Between a robot's wrist and its hand, a bracket and an actuator lie bare; design their cover, 24 a year. Distances are from the hand's hinge axis, which runs crosswise. The bracket is 38 mm high and 33.6 wide, with one M2 thread in the middle of its top and one in its underside, 30 mm behind the axis. The actuator is a black 34 mm cylinder lying on the axis; the bracket, of bare aluminium, holds one end of it in a ring that is also 34 mm across. Beside it, the hand's lug and a cable reach 23.1 mm from the middle. The hand goes on after the cover: its lug, whose round end reaches 13 mm behind the axis, slides in 25.2 mm from the middle to pass the actuator's spigot, and then moves inward. The hand tilts 60° up and down, and its rear rim then comes 10.5 mm behind the axis. At the back, the cover turns against a fixed ring 52 mm across, whose face is 45.5 mm behind the axis. Visitors see it from close by, and it carries only itself.

A cover that must turn against one neighbour and let another swing past is settled by its two ends. It starts 43.5 mm behind the axis, 2 mm clear of the fixed ring, and is nearly round there, 52 × 52.8 mm, to match it. It stops 12 mm behind the axis, 1.5 mm short of the tilted hand's rim. So it hides the rest of the bracket, but only the back of the actuator and of the ring round it: the level hand begins 12 mm ahead of the axis, and both show in the 24 mm between. There the cover misses the brief, and it can't reach further past a hand that tilts 60°. Ring and lug must therefore be painted black where they show, to match the actuator.

In between, the section flattens to 42.8 mm high but keeps its width. With a 1.6 mm wall, the inside is 24.8 mm from the middle, which clears lug and cable. The actuator fits inside too. A 35.5 mm bore across the cover notches both side walls, because the lug slides in 25.2 mm from the middle and would strike the wall there.

Two inner bosses, 7.6 mm across, rest on the bracket and take M2 screws in deep counterbores, so the heads lie 2 mm under the surface. A groove 0.8 mm wide and 0.5 deep runs round the outside. This changing section with inner bosses prints in PA12 in one piece, without a mould.

CAD program (CadQuery, mm):

```python
"""Cuff. The origin is on the hand's hinge axis, y; z points toward the hand, and the height lies along x."""

import math
import cadquery as cq

CUFF = 44  # hand's flange to its pitch axis
CUFF_ROWS = [(0.5 - CUFF, 26, 26.4, 23), (-30, 25.5, 26.4, 20), (-12, 21.4, 26.4, 10)]
COVER_WALL, SEAM_W, SEAM_DEEP = 1.8, 0.8, 0.5
CUFF_SEAM = -25
PITCH_D = 34
CUFF_TEE = dict(walls=(16.3, 19), tee_screws=[-30])


def between(rows, s):
    """The row at distance s, on curves that pass through the given rows and never overshoot them."""
    rates = [[(v - u) / (b[0] - a[0]) for u, v in zip(a, b)] for a, b in zip(rows, rows[1:])]
    slopes = [rates[0], *([2 * p * q / (p + q) if p * q > 0 else 0 for p, q in zip(a, b)] for a, b in zip(rates, rates[1:])), rates[-1]]
    k = min(max(sum(r[0] <= s for r in rows) - 1, 0), len(rows) - 2)
    h = rows[k + 1][0] - rows[k][0]
    t = (s - rows[k][0]) / h
    return [(1 + 2 * t) * (1 - t) ** 2 * a + t * (1 - t) ** 2 * h * p + t * t * (3 - 2 * t) * b + t * t * (t - 1) * h * q for a, b, p, q in zip(rows[k], rows[k + 1], slopes[k], slopes[k + 1])]


def stations(rows, count):
    """Rows at even distances along the surface."""
    fine = [between(rows, rows[0][0] + (rows[-1][0] - rows[0][0]) * k / 2000) for k in range(2001)]
    run = [0]
    for a, b in zip(fine, fine[1:]):
        run.append(run[-1] + math.dist(a[:3], b[:3]))
    return [fine[sum(r <= run[-1] * k / (count - 1) + 1e-9 for r in run) - 1] for k in range(count)]


def blend(rows, wall=0.0, count=12):
    """A smooth solid along z through rounded rectangles. With wall: the room inside it."""
    sections = []
    for z, depth, width, corner in stations(rows, count):
        ahead = between(rows, z + 0.1)
        dx, dy = (wall * math.hypot(1, (b - a) / 0.1) for a, b in ((depth, ahead[1]), (width, ahead[2])))
        depth, width = depth - dx, width - dy
        corner = min(corner - wall, depth - 0.2, width - 0.2)
        section = cq.Sketch().rect(2 * depth, 2 * width).vertices().fillet(corner)
        sections.append(section.moved(cq.Location(cq.Vector(0, 0, z))))
    return cq.Workplane("XY").placeSketch(*sections).loft()


CLEAR = {1.6: 1.8, 2: 2.4, 2.5: 2.9, 3: 3.4, 4: 4.5, 5: 5.5, 6: 6.6, 8: 9}
HEADS = {1.6: (3, 1.5), 2: (3.8, 1.5), 2.5: (4.5, 2), 3: (5.5, 2.5), 4: (7, 3), 5: (8.5, 4), 6: (10, 5), 8: (13, 6)}  # ISO 4762: head, key

room = blend([(CUFF_ROWS[0][0] - 0.5, *CUFF_ROWS[0][1:]), CUFF_ROWS[1], (CUFF_ROWS[2][0] + 0.5, *CUFF_ROWS[2][1:])], COVER_WALL - 0.2, count=6)
seam = (
    cq.Workplane("XY", origin=(0, 0, CUFF_SEAM))
    .rect(80, 80)
    .extrude(SEAM_W)
    .cut(blend(CUFF_ROWS, SEAM_DEEP, count=6))
)
cuff = (
    blend(CUFF_ROWS, count=6)
    .cut(room)
    .cut(cq.Workplane("XZ").circle((PITCH_D + 1.5) / 2).extrude(40, both=True))
    .cut(seam)
)

skin = blend(CUFF_ROWS, 0.8, count=6)
for side in (1, -1):
    at = (side * (CUFF_TEE["walls"][1] + 0.1), 0, CUFF_TEE["tee_screws"][0])
    seat = cq.Plane(origin=at, xDir=(0, 1, 0), normal=(side, 0, 0))
    boss = cq.Workplane(seat).circle(7.6 / 2).extrude(20).intersect(skin)
    hole = cq.Workplane(seat).circle(CLEAR[2] / 2).extrude(12.4)
    bore = cq.Workplane(seat).workplane(offset=2.4).circle((HEADS[2][0] + 0.5) / 2).extrude(10)
    cuff = cuff.union(boss).cut(hole).cut(bore)

result = cuff
```
